A drone's camera gimbal, 0.1 kg, hangs from this piece, which itself floats on four rubber balls under the deck. Datum: the yaw axis, x sideways, y aft, mm.

The yaw motor's fixed side seats against it from below: 22 across, three M2 threads on an 11 mm circle, one of them straight ahead of the axis, leads through its centre, and a plug socket, 5 × 3, at y 7. A nylon bush for a 5 mm hole, bore 4, keeps the leads off this piece's edge. The balls have 5.5 mm necks at (±19, ±11), made for a thickness of 1.9. Two fixed safety posts, 4 mm thick with 9 mm washers below, pass at (±19.5, 0) and must not touch in normal flight.

The turning arm has an upright lug at its front, at radius 12.1, 1.35 thick and 30° wide. Yaw works over ±90° and must be stopped soon after, or the leads wind up. A controller, 24 × 18, is taped on top at y 19. Walls stand 21 ahead of the axis, 28 to each side and 38 behind. 200 a year.

The balls' necks ask for 1.9 mm, and all the rest is holes, so this is a laser-cut piece of 6061 sheet, anodised black. The usual stock is 2 mm, not 1.9: order that, as the soft necks take the 0.1 mm more.

It is 50 mm wide at the balls and reaches 17 mm ahead of the axis, which leaves about 3 mm or more to the walls for floating. Behind the balls it narrows to 26 mm, just enough for the controller, and ends at y 29.

The yaw stop is an arc slot, 3.6 mm wide, round the front. It ends 110° to each side; less half the lug's 30°, that stops the arm at 95°. The motor's seat stays joined to the rest over the remaining 140° at the back.

The safety posts pass through 6.5 mm holes with 1.25 mm all round. Their 9 mm washers are larger than the holes, so they catch the plate if a ball tears. A 5 mm centre hole takes the leads in their bush, and a 6 × 4 mm window opens over the motor's socket.

The model, in FreeCAD:

```python
"""Gimbal plate. The yaw axis, the brief's datum, stands here at x = 0, y = -148 (YAW_Y); z runs up from the underside."""

import math
import FreeCAD as App
import Part
from FreeCAD import Vector

PLATE = 1.9
END_R = 6
EAR_R = 4
M2_FREE = 2.4
YAW_Y = -148
DRUM_D = 25.5
DRUM_BORE = 22.8
YAW_RANGE, YAW_SPARE, YAW_LUG, YAW_SLOT = 90, 5, 30, 3.6  # a lug in a slot keeps the leads from being wound up
GIMBAL_CIRCLE = 11
GIMBAL_WAY = 5
MOTOR_SOCKET_AT = 7
SOCKET_WINDOW = (6, 4)
GIMBAL_PLATE_HALF = 25
GIMBAL_PLATE_FRONT = -165
GIMBAL_PLATE_BACK = -119
DAMPERS, DAMPER_NECK = [(x, YAW_Y + y) for x in (19, -19) for y in (-11, 11)], 5.5
KEEPERS, KEEPER_HOLE = [(19.5, YAW_Y), (-19.5, YAW_Y)], 6.5  # two posts hang clear through the gimbal's plate, and catch it if the balls let go
GIMBAL_BOARD = (24, 18, 6)


def polar(radius, angle):
    return radius * math.cos(math.radians(angle)), radius * math.sin(math.radians(angle))


def contour(corners):
    """A closed outline through corners (x, y, radius)."""
    points = [Vector(x, y, 0) for x, y, radius in corners]
    arcs = []
    for i, (x, y, radius) in enumerate(corners):
        corner = points[i]
        back = (points[i - 1] - corner).normalize()
        ahead = (points[(i + 1) % len(points)] - corner).normalize()
        half = back.getAngle(ahead) / 2
        inward = (back + ahead).normalize()
        reach = radius / math.tan(half)
        arcs.append((corner + back * reach, corner + inward * (radius / math.sin(half) - radius), corner + ahead * reach))
    edges = []
    for i, arc in enumerate(arcs):
        edges.append(Part.Arc(*arc).toShape())
        edges.append(Part.LineSegment(arc[2], arcs[(i + 1) % len(arcs)][0]).toShape())
    return Part.Face(Part.Wire(edges))


def both_sides(corners):
    return [*corners, *[(-x, *rest) for x, *rest in reversed(corners)]]


def rounded(size, radius, place):
    x, y = place
    dx, dy = size[0] / 2, size[1] / 2
    return contour([(x + dx, y - dy, radius), (x + dx, y + dy, radius), (x - dx, y + dy, radius), (x - dx, y - dy, radius)])


GIMBAL_HOLES = [polar(GIMBAL_CIRCLE / 2, angle) for angle in (30, 150, 270)]
GIMBAL_PLATE_HOLES = {M2_FREE: [(x, YAW_Y + y) for x, y in GIMBAL_HOLES], GIMBAL_WAY: [(0, YAW_Y)], DAMPER_NECK: DAMPERS, KEEPER_HOLE: KEEPERS}


def gimbal_plate_outline():
    waist = DAMPERS[1][1] + DAMPER_NECK
    return contour(both_sides([(GIMBAL_PLATE_HALF, GIMBAL_PLATE_FRONT, END_R), (GIMBAL_PLATE_HALF, waist, END_R), (GIMBAL_BOARD[0] / 2 + 1, GIMBAL_PLATE_BACK, EAR_R)]))


def yaw_slot():
    """Round the front of the yaw axis; its ends stop the drum's lug a little past the working range."""
    radius = (DRUM_D + DRUM_BORE) / 4
    half = YAW_RANGE + YAW_SPARE + YAW_LUG / 2 - math.degrees(YAW_SLOT / 2 / radius)
    start, end = -90 - half, -90 + half
    inner, outer = radius - YAW_SLOT / 2, radius + YAW_SLOT / 2

    def at(r, angle):
        return Vector(0, YAW_Y, 0) + Vector(*polar(r, angle), 0)

    start_tip = at(radius, start) + Vector(*polar(YAW_SLOT / 2, start - 90), 0)
    end_tip = at(radius, end) + Vector(*polar(YAW_SLOT / 2, end + 90), 0)
    arcs = [
        Part.Arc(at(outer, start), at(outer, -90), at(outer, end)),
        Part.Arc(at(outer, end), end_tip, at(inner, end)),
        Part.Arc(at(inner, end), at(inner, -90), at(inner, start)),
        Part.Arc(at(inner, start), start_tip, at(outer, start)),
    ]
    return Part.Face(Part.Wire([arc.toShape() for arc in arcs]))


def socket_window(place):
    """Over the socket in the back of a gimbal motor."""
    return rounded(SOCKET_WINDOW, 1, (place[0], place[1] + MOTOR_SOCKET_AT))


outline = gimbal_plate_outline()
holes = GIMBAL_PLATE_HOLES
openings = [yaw_slot(), socket_window((0, YAW_Y))]

plate = outline.extrude(Vector(0, 0, PLATE))
for diameter, places in holes.items():
    for x, y in places:
        plate = plate.cut(Part.makeCylinder(diameter / 2, PLATE, Vector(x, y, 0)))
for opening in openings:
    plate = plate.cut(opening.extrude(Vector(0, 0, PLATE)))

result = plate
Part.show(result)
```
